- Spindle of a quadcopter's outrunner motor, turning at 13,000 rpm. It carries the bell and the propeller.
- Heights from the motor's mounting face.
- Two bearings with 5 mm bores sit at 3 to 8 mm and 19.5 to 24.5 mm. Their inner rings are 6.9 mm across. The upper one is to be fixed to the shaft; the lower must slide, so that a rubber ring can preload the pair.
- That ring, 1 mm thick, lies under the lower bearing, held by a washer and an M3 screw from below.
- The bell's cap has a 6 mm H6 bore and rests at 25.5 mm.
- The propeller's hub lies from 30 to 38 mm, with a 5.05 mm bore. A 7 mm high M5 x 0.8 lock nut sits on it and drags with up to 1.6 N m.
- Thrust is up to 38 N upward. 8,000 a year.

Bearing fits of a few micrometres call for grinding, and a bare shaft outdoors must resist rust. Stainless 420 allows both: it is turned and threaded soft, hardened, and then both journals and the cap's seat are ground in one holding. That holding is between centres, and a plain 2 mm hole at the top and a bare M3 thread at the foot would give them no seat. So both mouths have a 60° countersink, 3 mm across at the top and 3.5 mm at the foot, cut while the shaft is soft. The top hole is drilled 2.5 mm deep, which leaves a sharp centre's tip 0.5 mm free; at 2 mm deep the tip would touch bottom.

The lower journal is 4.99 mm and slides; the upper is 5.005 mm and presses lightly. A 6.8 mm shoulder rests on the upper inner ring without reaching past it. It widens to an 8 mm collar that carries the cap.

The cap's seat is 6.035 mm. At its loosest this press fit should hold about 2.6 N m against the nut's 1.6, still to be tested.

The M5 thread starts at 36 mm, 2 mm inside the hub, so the nut can clamp fully. It ends at 46 mm, 1 mm above the nut. The foot stops at 2.25 mm, which squeezes the rubber ring to 0.75 mm. Its M3 thread is 6 mm deep.

CAD program (CadQuery, mm):

```python
"""Motor shaft. A shoulder rests on the upper bearing's inner ring and a collar carries the cap; M3 in the foot, M5 x 0.8 for the propeller nut."""

import math
import cadquery as cq

M3 = 3
EDGE_BREAK = 0.3
M3_CORE = 2.5
TUBE_TOP = 24.5
BEARING_BORE = 5
BEARING_W = 5
BEARING_Z = (3, TUBE_TOP - BEARING_W)
SEAT_Z = 30
SHAFT_D, SHOULDER_D, COLLAR_D, COLLAR_T = 5, 6.8, 8, 1
LOWER_JOURNAL_D = BEARING_BORE - 0.01  # ground to h5: the lower inner ring slides on it, with 0.002 to 0.015 of play, and passes the O-ring's preload on
UPPER_JOURNAL_D, JOURNAL_STEP_Z = BEARING_BORE + 0.005, BEARING_Z[1] - 0.5  # ground to h5: a light press in the upper inner ring, 0.013 at most
SHAFT_SEAT_D, SHAFT_SEAT_TOP = 6.035, 29.5  # at its loosest the press fit holds 2.6 N m, and the lock nut drags 1.6 at most
SHAFT_FOOT = 2.25
SHAFT_TOP = 46
SHAFT_TAP = 6
SHAFT_DRILL = 8
CENTRE_D, CENTRE_DEEP = 2, 2.5  # leaves a sharp centre's tip 0.5 free
TOP_SEAT_D, FOOT_SEAT_D = 3, 3.5  # 60 degree countersinks: the shaft is ground between centres
COLLAR_TOP = TUBE_TOP + COLLAR_T


def drill_point(diameter):
    return diameter / 2 / math.tan(math.radians(59))


def seat_depth(mouth, bore):
    return (mouth - bore) / 2 / math.tan(math.radians(30))


JOURNAL_PROFILE = [(LOWER_JOURNAL_D / 2 - EDGE_BREAK, SHAFT_FOOT), (LOWER_JOURNAL_D / 2, SHAFT_FOOT + EDGE_BREAK), (LOWER_JOURNAL_D / 2, JOURNAL_STEP_Z - EDGE_BREAK),
                   (UPPER_JOURNAL_D / 2, JOURNAL_STEP_Z), (UPPER_JOURNAL_D / 2, TUBE_TOP)]
SHAFT_PROFILE = [(SHOULDER_D / 2, TUBE_TOP), (SHOULDER_D / 2, TUBE_TOP + 0.2), (COLLAR_D / 2, TUBE_TOP + 0.5), (COLLAR_D / 2, COLLAR_TOP), (SHAFT_SEAT_D / 2, COLLAR_TOP),
                 (SHAFT_SEAT_D / 2, SHAFT_SEAT_TOP), (SHAFT_D / 2, SEAT_Z - 0.1), (SHAFT_D / 2, SHAFT_TOP - 0.5), (SHAFT_D / 2 - 0.5, SHAFT_TOP)]

centre = [(TOP_SEAT_D / 2, SHAFT_TOP), (CENTRE_D / 2, SHAFT_TOP - seat_depth(TOP_SEAT_D, CENTRE_D)), (CENTRE_D / 2, SHAFT_TOP - CENTRE_DEEP), (0, SHAFT_TOP - CENTRE_DEEP - drill_point(CENTRE_D))]
hole = [(0, SHAFT_FOOT + SHAFT_DRILL + drill_point(M3_CORE)), (M3_CORE / 2, SHAFT_FOOT + SHAFT_DRILL), (M3_CORE / 2, SHAFT_FOOT + SHAFT_TAP),
        (M3 / 2, SHAFT_FOOT + SHAFT_TAP), (M3 / 2, SHAFT_FOOT + seat_depth(FOOT_SEAT_D, M3)), (FOOT_SEAT_D / 2, SHAFT_FOOT)]
shaft = (
    cq.Workplane("XZ")
    .polyline(JOURNAL_PROFILE + SHAFT_PROFILE + centre + hole)
    .close()
    .revolve(360, (0, 0), (0, 1))
)

result = shaft
```
